Job: head and sliding shaft of an extendable ratchet wrench. Datum: gear axis, head mid-plane; x runs forward, z toward the lever.

- Gear: 11.4 mm hub from z 2.5 to the top face at 6.5; 14.8 mm teeth, z −4.8 to 2.4.
- Two pawls: 3 mm heels at x −14, y ±1.9, splayed 15°, 7.2 mm high. Their springs bear 4.2 mm outboard of each pawl's centreline.
- Lever: 5.5 mm journal at x −9.7; thumb piece stops 48.7° either side. Its 2 mm detent ball is at z 3.9.
- Cover: 1.6 mm thick, 8.8 mm radius about gear and lever, flush at z −6.5. Two M1.6 screws at x −6, y ±7, heads seated at z 3.5.
- Handle tube: 9 mm bore, 40 mm stroke, front at x −85 extended. Its 3 mm lock ball sits 4.2 mm behind that, below the shaft, and locks every 10 mm.
- Load: 62 N m from 410 N at x −152; 11 kN per pawl.
- Head at most 26 mm wide.
- Wet, greasy use; 50,000 a year.

Head and shaft are one forging in 42CrMo4, so no joint between them has to carry the bending. It is hardened to 50 HRC, ground on the shaft and chromed against rust. Elliptical sides give the dies draft.

The neck narrows to 8.4 mm. There 410 N × 121.5 mm makes about 860 MPa, within what this steel bears. The shaft is 8.9 mm, which leaves 0.1 mm of play in the tube.

The head is 23 mm wide and 13 mm thick, with a wall round the cover's front that thins from 1.8 mm at the ledge to 1.1 mm at the lower face. Each pawl heel gets a 3.1 mm seat that wraps round its back and takes the thrust directly. The bay's outer corners have a 1.7 mm radius for the cutter. A V recess, 1 mm deep, stops the lever, and two notches in its hole take the detent ball.

On the shaft's underside a groove 0.6 mm deep guides the lock ball, and five dents 1.2 mm deep hold it. Sideways bending stresses that side least.

CAD program (CadQuery, mm):

```python
"""Body."""

import math
import cadquery as cq

FACE = 6.5  # half the head's thickness
SHAFT_D, NECK_X, TAIL_X = 8.9, -39, -131.5  # the tail lies inside the tube
HEAD_ROWS = [(0, 11.5, 13, 13), (-3, 11.5, 13, 13), (-6, 11.5, 13, 13), (-9, 11.45, 12.7, 13), (-12, 11.1, 11.7, 12.5),
             (-15.5, 9.9, 9.5, 10.7), (-19, 7.8, 7, 8), (-22.5, 5.6, 5.2, 5.7), (-26.5, 4.4, 4.3, 4.4), (-30.5, 4.2, 4.2, 4.2),
             (-35, 4.3, 4.3, 4.3), (NECK_X, SHAFT_D / 2, SHAFT_D / 2, SHAFT_D / 2)]
HUB_HOLE, JOURNAL_HOLE, EDGE = 11.5, 5.6, 0.25
LEVER_X, RECESS_R, RECESS_Z, RECESS_ANGLE = -9.7, 3.2, 5.5, 32
SCREWS, SCREW_HOLE, SCREW_SINK, SCREW_L = [(-6, 7), (-6, -7)], 1.8, 3.8, 10
SCREW_Z = SCREW_L - FACE
POCKET_R, POCKET_Z, POCKET_CORNER = 7.7, 2.5, 1.7
BAY_FRONT, BAY_REAR, SPRING_GAP = 6.2, 0.6, 3  # room for a pawl and its spring, from the pawl's heel
THROAT = (-1.3, 6.7)  # the bay's wall runs on into the gear's pocket; each screw lies half sunk in it
HEEL_X, HEEL_Y, SEAT_D = -14, 1.9, 3.1  # pawl seats
NOTCH_D, NOTCH_OFF, NOTCH_ANGLE, NOTCH_Z = 5, 1.2, 70, 4.95  # two detent notches in the lever's hole, with a ridge between them
COVER_R = 8.8
COVER_T = 1.6
COVER_PLAY = 0.05
LEDGE_Z = COVER_T - FACE
BALL_D, STROKE, DENT_PITCH = 3, 40, 10
GROOVE_R, DENT_R = 5.35, 4.75  # from the shaft's axis to the lock ball's centre
PAWL_W = 2.4
PAWL_ANGLE = 15
COLLAR_X = -80.5
COLLAR_TRAVEL = 3.5
CAP_WALL = 1
TUBE_X = COLLAR_X - CAP_WALL - COLLAR_TRAVEL
LOCK_AT = 4.2
LOCK_X = TUBE_X - LOCK_AT


def polar(r, angle, x=0):
    return x + r * math.cos(math.radians(angle)), r * math.sin(math.radians(angle))


def head_section(x, half, above, below):
    return (
        cq.Workplane("YZ", origin=(x, 0, 0))
        .moveTo(half, 0)
        .ellipseArc(half, above, 0, 180)
        .ellipseArc(half, below, 180, 360)
        .wire()
        .val()
    )


def head_form(face):
    """The forged head and neck, between two flats."""
    neck = cq.Solid.makeLoft([head_section(*row) for row in HEAD_ROWS])
    half, height = HEAD_ROWS[0][1:3]
    nose = (
        cq.Workplane("YZ")
        .moveTo(0, height)
        .ellipseArc(half, height, 90, 270)
        .close()
        .revolve(180, (0, 0, 0), (0, 1, 0))
    )
    return cq.Workplane(obj=neck).union(nose).intersect(cq.Workplane("XY").box(200, 100, 2 * face))


def bay(depth):
    wall = PAWL_W / 2 + SPRING_GAP  # each spring's wall is parallel to its pawl's back
    heel = cq.Location(cq.Vector(HEEL_X, HEEL_Y, 0), cq.Vector(0, 0, 1), PAWL_ANGLE)
    corners = [(BAY_FRONT, wall), (BAY_REAR, wall), (BAY_REAR, 0)]
    side = [THROAT, *[(heel * cq.Location(cq.Vector(x, y, 0))).toTuple()[0][:2] for x, y in corners]]
    return (
        cq.Workplane("XY", origin=(0, 0, LEDGE_Z))
        .polyline(side + [(x, -y) for x, y in side[::-1]])
        .close()
        .extrude(depth)
        .edges("|Z")
        .filter(lambda e: e.Center().x < LEVER_X / 2 and abs(e.Center().y) > wall)
        .fillet(POCKET_CORNER)
    )


def teardrop(plane, r, tip_r, length):
    """A round boss at the origin that runs out toward -x."""
    angle = 90 + math.degrees(math.asin((r - tip_r) / length))
    return (
        plane.moveTo(*polar(r, -angle))
        .threePointArc((r, 0), polar(r, angle))
        .lineTo(*polar(tip_r, angle, -length))
        .threePointArc((-length - tip_r, 0), polar(tip_r, -angle, -length))
        .close()
    )


shaft = (
    cq.Workplane("YZ", origin=(NECK_X, 0, 0))
    .circle(SHAFT_D / 2)
    .extrude(TAIL_X - NECK_X)
    .faces("<X")
    .edges()
    .chamfer(0.5)
)
body = head_form(FACE).union(shaft)

# Lever face: a V recess whose walls stop the lever
recess = teardrop(
    cq.Workplane("XY", origin=(LEVER_X, 0, RECESS_Z)),
    RECESS_R,
    RECESS_R + 15 * math.sin(math.radians(RECESS_ANGLE)),
    15,
).extrude(FACE)
body = (
    body.cut(recess)
    .copyWorkplane(cq.Workplane("XY", origin=(0, 0, FACE)))
    .pushPoints([(0, 0)])
    .cskHole(HUB_HOLE, HUB_HOLE + 2 * EDGE, 90)
    .pushPoints([(LEVER_X, 0)])
    .hole(JOURNAL_HOLE)
    .pushPoints(SCREWS)
    .hole(SCREW_HOLE)
    .pushPoints(SCREWS)
    .cskHole(SCREW_SINK, SCREW_SINK + 2 * EDGE, 90, FACE - SCREW_Z)
)

# Far side: cover recess, pocket, pawl seats and detent notches
cover_d = 2 * (COVER_R + COVER_PLAY)
cover = cq.Workplane("XY", origin=(LEVER_X / 2, 0, LEDGE_Z)).slot2D(cover_d - LEVER_X, cover_d).extrude(-FACE)
ledge = cq.Workplane("XY", origin=(0, 0, LEDGE_Z))
seats = ledge.pushPoints([(HEEL_X, HEEL_Y), (HEEL_X, -HEEL_Y)]).circle(SEAT_D / 2).extrude(POCKET_Z - LEDGE_Z)
pocket = (
    cq.Workplane("XY", origin=(0, 0, LEDGE_Z))
    .circle(POCKET_R)
    .extrude(POCKET_Z - LEDGE_Z)
    .union(bay(POCKET_Z - LEDGE_Z))
    .union(seats)
)
body = body.cut(cover).cut(pocket)
for angle in (NOTCH_ANGLE, -NOTCH_ANGLE):
    x, y = polar(-NOTCH_OFF, angle, LEVER_X)
    notch = cq.Workplane("XY", origin=(x, y, POCKET_Z)).circle(NOTCH_D / 2).extrude(NOTCH_Z - POCKET_Z)
    body = body.cut(notch)

# Groove and dents of the lock ball
groove = cq.Workplane("YZ", origin=(LOCK_X, 0, -GROOVE_R)).circle(BALL_D / 2).extrude(STROKE)
body = body.cut(groove)
ball = cq.Workplane("XY").sphere(BALL_D / 2).rotate((0, 0, 0), (0, 0, 1), 45)
for x in range(0, STROKE + 1, DENT_PITCH):
    body = body.cut(ball.translate((LOCK_X + x, 0, -DENT_R)))

result = body
```
